Design the fixed half of a sprung phone clamp that swivels on a ball. Datum: ball centre; z toward the phone, x along the opening.

- Ball 12 mm on a 4.5 mm shank, coming from −z. A hand nut with an 18 × 2 mm coarse thread and a 25° cone must tighten your part on it.
- The sliding jaw has two rails, 8.5 to 13.2 mm either side of centre, z = 9.35 to 13.35. Hooks at their tails reach out to 14.8; with the jaw shut, the hooks' stop faces are at x = −23. Stop them after 35 mm. With the jaw shut, its block begins at x = 26.5, and a shelf joins the rails from x = 22.4 on.
- Three springs, 4 mm across, at y = 0 and ±4.7, hook on at x = −23.8. They pull 20 N in all with the jaw fully open, and about 6.5 N with it shut.
- A cover 1 mm thick closes the rail space, flush at z = 14.5.
- A pad 24 × 10.5 mm needs a face at x = −27.

Phones weigh 250 g; users may pull the jaw with 50 N. 200,000 a year.

Socket, slideway and fixed jaw in one piece save joints, so I mould it in ABS, with two slides for the thread.

The socket is a collet: four fingers about 2.1 mm thick, parted by 1.4 mm slits. They snap over the ball, and their lips close 0.25 mm a side below its equator. Their tips taper at 25°, so the nut's cone squeezes them onto the ball.

Behind the phone lies a tray 4.3 mm deep on a 1.2 mm floor. Two ribs guide the rails on their inner sides. At x = 12 the tray narrows from 15 to 13.4 mm half width, and these shoulders catch the hooks by 1.4 mm. A 50 N pull puts 25 N on each, about 4.5 MPa. Three 2.4 mm pegs on a step hold the springs.

The cover lies on lands 1.6 mm wide, with shallow grooves that take the melt of an ultrasonic weld. The fixed jaw stands 11 mm above the phone's rest.

The model, in CadQuery:

```python
"""Clamp body."""

from math import radians, sqrt, tan
import cadquery as cq

GATE_ROOM = 0.6  # for the vestige of a gate, which stands up to 0.5 proud
SWIVEL_D = 12
SOCKET_BLEND = 1.5
SOCKET_D = 18
SOCKET_PITCH = 2
SOCKET_TURNS = 2.25
THREAD_DEPTH = 0.9
CREST_W = 0.6
FINGERS, SLIT_W, SLIT_END, FINGER_TIP, FINGER_LIP, FINGER_GRIP = 4, 1.4, 6.8, -2.7, -1.6, 0.03  # the socket is a collet
CONE = 25
CONE_TOP = -0.3
CLAMP_BACK, CLAMP_FACE, JAW_TOP, CLAMP_END, JAW_T = 8, 14.5, 25.5, 30.5, 3.5
CLAMP_W, TRAY_HALF, TRAY_FLOOR, COVER_T, COVER_LAND, GATE_POCKET_W = 35, 15, 9.2, 1, 1.6, 7
WELD_W, WELD_H, WELD_LEN = 0.7, 0.25, 48  # a groove in each land takes the melt of the cover's ridge
RAIL_IN, RAIL_OUT, HOOK_LEN, TRAVEL, TRAY_RIB_T, TRAY_RIB_LEN = 8.5, 13.2, 3, 35, 1.3, 42
PLAY, RAIL_PLAY = 0.2, 0.15  # on each side of a rail, and over and under it
SPRING_YS = (-4.7, 0, 4.7)
PEG_AT = 23.8
HOOK_PEG_D = 2.4
SHELF_T = 1.5
JAW_X = CLAMP_END - JAW_T
MOUTH = JAW_X - 0.5
TRAY_TOP = CLAMP_FACE - COVER_T
DRAFT = tan(radians(0.6))


def on_ball(d, z):
    """The point (r, z) on a ball's outline."""
    return sqrt(d * d / 4 - z * z), z


ROOT_R = SOCKET_D / 2 - THREAD_DEPTH
ROOT_W = CREST_W + THREAD_DEPTH
SHELF_TOP = TRAY_FLOOR + RAIL_PLAY + SHELF_T


def on_cone(z):
    """The point (r, z) on the fingers' tips, where the nut bears."""
    return ROOT_R + (z - CONE_TOP) * tan(radians(CONE)), z


def thread_z(angle):
    """The height of the middle of the socket's thread."""
    return CONE_TOP + ROOT_W / 2 + SOCKET_PITCH * angle / 360


def thread_ridge(root, crest, width, z, start, arc):
    """A length of right-hand thread from one radius to another, so wide at its crest; its foot is sunk in the wall."""
    foot = root + (root - crest) / 4
    half = (width + abs(crest - foot)) / 2
    helix = cq.Wire.makeHelix(SOCKET_PITCH, SOCKET_PITCH * arc / 360, crest)
    return (
        cq.Workplane("XZ")
        .polyline([(foot, -half), (crest, -width / 2), (crest, width / 2), (foot, half)])
        .close()
        .sweep(helix, isFrenet=True)
        .rotate((0, 0, 0), (0, 0, 1), start)
        .translate((0, 0, z))
    )


def socket_slit():
    depth = SLIT_END - FINGER_TIP
    grow = 2 * depth * DRAFT
    return (
        cq.Workplane("XY", origin=(SWIVEL_D / 2 - 1 + 5 / 2, 0, FINGER_TIP))
        .rect(5 + grow, SLIT_W + grow)
        .workplane(offset=depth)
        .rect(5, SLIT_W)
        .loft(ruled=True)
    )


def socket():  # threaded fingers that snap over the ball's equator, round a seat for its top
    grip, seat_in, seat_out = SWIVEL_D - 2 * FINGER_GRIP, on_ball(SWIVEL_D, 5.6), on_ball(SWIVEL_D, 4.9)
    sag = SOCKET_BLEND * (1 - sqrt(0.5))
    part = (
        cq.Workplane("XZ")
        .moveTo(grip / 2 + 0.2, FINGER_TIP)
        .lineTo(*on_cone(FINGER_TIP))
        .lineTo(*on_cone(CONE_TOP))
        .lineTo(ROOT_R, CLAMP_BACK - SOCKET_BLEND - 0.7)
        .lineTo(SOCKET_D / 2, CLAMP_BACK - SOCKET_BLEND)
        .threePointArc((SOCKET_D / 2 + sag, CLAMP_BACK - sag), (SOCKET_D / 2 + SOCKET_BLEND, CLAMP_BACK))
        .lineTo(grip / 2 - 0.1, CLAMP_BACK)
        .lineTo(grip / 2, 0)
        .threePointArc(on_ball(grip, FINGER_LIP / 2), on_ball(grip, FINGER_LIP))
        .close()
        .revolve(360, (0, 0, 0), (0, 1, 0))
    )
    for angle in range(0, round(360 * SOCKET_TURNS), 360 // FINGERS):
        part = part.union(thread_ridge(ROOT_R, SOCKET_D / 2, CREST_W, thread_z(angle + 2), angle + 2, 360 / FINGERS - 4))
    slit = socket_slit()
    for i in range(FINGERS):
        part = part.cut(slit.rotate((0, 0, 0), (0, 0, 1), 360 / FINGERS * i))
    seat = (
        cq.Workplane("XZ")
        .moveTo(*seat_in)
        .threePointArc(on_ball(SWIVEL_D, 5.3), seat_out)
        .lineTo(seat_out[0] + 0.1, CLAMP_BACK)
        .lineTo(seat_in[0] - 0.1, CLAMP_BACK)
        .close()
        .revolve(360, (0, 0, 0), (0, 1, 0))
    )
    return part.union(seat)


def jaw_end(start):
    """The clamp's back from x = start, and the jaw at its +x end, with draft to both sides of the face."""
    side = (
        cq.Workplane("XZ")
        .polyline([
            (start + (CLAMP_FACE - CLAMP_BACK) * DRAFT, CLAMP_BACK),
            (CLAMP_END - 0.1, CLAMP_BACK),
            (CLAMP_END, CLAMP_FACE),
            (CLAMP_END - 0.2, JAW_TOP),
            (JAW_X + 0.1, JAW_TOP),
            (JAW_X, CLAMP_FACE),
            (start, CLAMP_FACE),
        ])
        .close()
        .extrude(CLAMP_W, both=True)
        .edges(cq.selectors.NearestToPointSelector((CLAMP_END - 0.1, 0, CLAMP_BACK)))
        .fillet(4.5)
        .edges(cq.selectors.NearestToPointSelector((CLAMP_END - 0.2, 0, JAW_TOP)))
        .fillet(1)
    )
    half = [(CLAMP_W / 2 - 0.1, CLAMP_BACK), (CLAMP_W / 2, CLAMP_FACE), (CLAMP_W / 2 - 0.3, JAW_TOP)]
    front = (
        cq.Workplane("YZ")
        .polyline(half + [(-y, z) for y, z in reversed(half)])
        .close()
        .extrude(CLAMP_END + 1, both=True)
        .edges("|X and >Z")
        .fillet(4)
        .edges("|X and <Z")
        .fillet(1)
    )
    return side.intersect(front)


def weld_beads():
    return (
        cq.Workplane("XY", origin=(0, 0, TRAY_TOP))
        .rarray(1, 2 * TRAY_HALF + COVER_LAND, 1, 2)
        .rect(WELD_LEN, WELD_W)
        .extrude(-WELD_H)
    )


stop = HOOK_LEN + TRAVEL - MOUTH + 0.5


def tray_outline(grow):
    half = [
        (-MOUTH + 0.1 - grow, TRAY_HALF + grow),
        (stop + grow, TRAY_HALF + grow),
        (stop + grow, RAIL_OUT + PLAY + grow),
        (CLAMP_END + grow, RAIL_OUT + PLAY + grow),
    ]
    return [(x, -y) for x, y in half] + half[::-1]


def tray():  # tray, with shoulders that stop the jaw and ribs that guide its rails
    depth = TRAY_TOP - TRAY_FLOOR
    grow = depth * DRAFT
    room = (
        cq.Workplane("XY", origin=(0, 0, TRAY_FLOOR))
        .polyline(tray_outline(0))
        .close()
        .workplane(offset=depth)
        .polyline(tray_outline(grow))
        .close()
        .loft(ruled=True)
    )
    rib = (
        cq.Workplane("XY", origin=(0, RAIL_IN - PLAY - TRAY_RIB_T / 2, TRAY_FLOOR))
        .rect(TRAY_RIB_LEN, TRAY_RIB_T)
        .workplane(offset=depth)
        .rect(TRAY_RIB_LEN - 2 * grow, TRAY_RIB_T - 2 * grow)
        .loft(ruled=True)
    )
    return room.cut(rib).cut(rib.mirror("XZ"))


body = jaw_end(-MOUTH).rotate((0, 0, 0), (0, 0, 1), 180).union(socket()).cut(tray())

# short pegs on a step, under the cover
step = cq.Workplane("XY", origin=(HOOK_PEG_D / 2 + 0.2 - PEG_AT - 2 * HOOK_PEG_D, 0, TRAY_FLOOR)).box(
    2 * HOOK_PEG_D, 2 * (RAIL_IN - TRAY_RIB_T), SHELF_TOP - TRAY_FLOOR, centered=(False, True, False)
)
pegs = (
    cq.Workplane("XY", origin=(-PEG_AT, 0, SHELF_TOP))
    .pushPoints([(0, y) for y in SPRING_YS])
    .circle(HOOK_PEG_D / 2)
    .extrude(TRAY_TOP - SHELF_TOP)
)
body = body.union(step).union(pegs)

# rebate for the cover
rebate = cq.Workplane("XY", origin=(-MOUTH, 0, TRAY_TOP)).box(
    2 * CLAMP_END, 2 * (TRAY_HALF + COVER_LAND), COVER_T, centered=(False, True, False)
)
# pocket for the cover's gate, under the pad
gate_pocket = cq.Workplane("XY", origin=(-JAW_X, 0, TRAY_TOP - GATE_ROOM)).box(
    2 * GATE_ROOM, GATE_POCKET_W, COVER_T + GATE_ROOM, centered=(False, True, False)
)
body = body.cut(rebate).cut(gate_pocket).cut(weld_beads())

result = body
```
